The back disc of a centrifugal fan wheel joins seven blades to the motor's rotor. The rotor is a 102 bell that stands up through the disc, with a flange under it carrying four M5 threads on a 116 circle. The blades are aluminium, 1.5 thick, and curve on a 250 radius whose centre lies 143 from the axis; their outer ends reach 176 from the axis. Each has two tabs below, 13.1 long and 1.5 deep, starting at 21° and 36° on that curve. The wheel runs at 1,400 rpm with 1 Nm of torque, in room air at 5 to 40 °C, and is balanced after assembly. It has to pass a 400 square hatch. Make 4,000 a year.

The blades are aluminium, so the disc is aluminium 5052 too, which welds to them. It is 1.5 thick, as deep as the tabs, so these end flush underneath and can be welded from outside.

Speed asks little of it: at 26 m/s its own spin stresses it by roughly 2700 x 26² = 2 MPa. The 355 diameter covers the blades' ends by nearly 2.

A 102.2 bore centres the disc on the bell with 0.1 play all round; the four 5.5 holes only clamp it. Fourteen curved slots place the blades, with 0.2 play on each side of a tab and 0.3 at each end.

The disc is flat, so laser cutting finishes it, with bore and slots in one set-up.

The model, in build123d:

```python
"""Impeller plate."""

from build123d import *

PLATE_T = 1.5
M5_HOLE = 5.5
WHEEL_R = 177.5
BLADES, BLADE_R, BLADE_CENTRE = 7, 250, 143  # 20 degrees at the eye, 34 at the rim
BLADE_TABS, TAB_ARC = (21, 36), 3
WELD_GAP = 0.2
ROTOR_D = 102
ROTOR_PCD = 116
STATOR_PCD = 58


def turned(points, angles):
    return [tuple(Vector(point).rotate(Axis.Z, angle))[:2] for angle in angles for point in points]


DIAGONALS = (45, 135, 225, 315)
ROTOR_SCREWS, STATOR_SCREWS = (turned([(pcd / 2, 0)], DIAGONALS) for pcd in (ROTOR_PCD, STATOR_PCD))


def holes(points, d):
    with Locations(*points):
        Hole(d / 2)


def blade_strip(start, arc, width):
    with BuildSketch() as strip:
        with BuildLine():
            CenterArc((-BLADE_CENTRE, 0), BLADE_R, start, arc)
        trace(line_width=width)
    return strip.sketch


slots = [blade_strip(start - 0.07, TAB_ARC + 0.14, PLATE_T + 2 * WELD_GAP) for start in BLADE_TABS]
with BuildPart() as plate:
    with BuildSketch():
        Circle(WHEEL_R)
        Circle(ROTOR_D / 2 + 0.1, mode=Mode.SUBTRACT)
        with PolarLocations(0, BLADES):
            add(slots, mode=Mode.SUBTRACT)
    extrude(amount=PLATE_T)
    holes(ROTOR_SCREWS, M5_HOLE)

result = plate.part
```
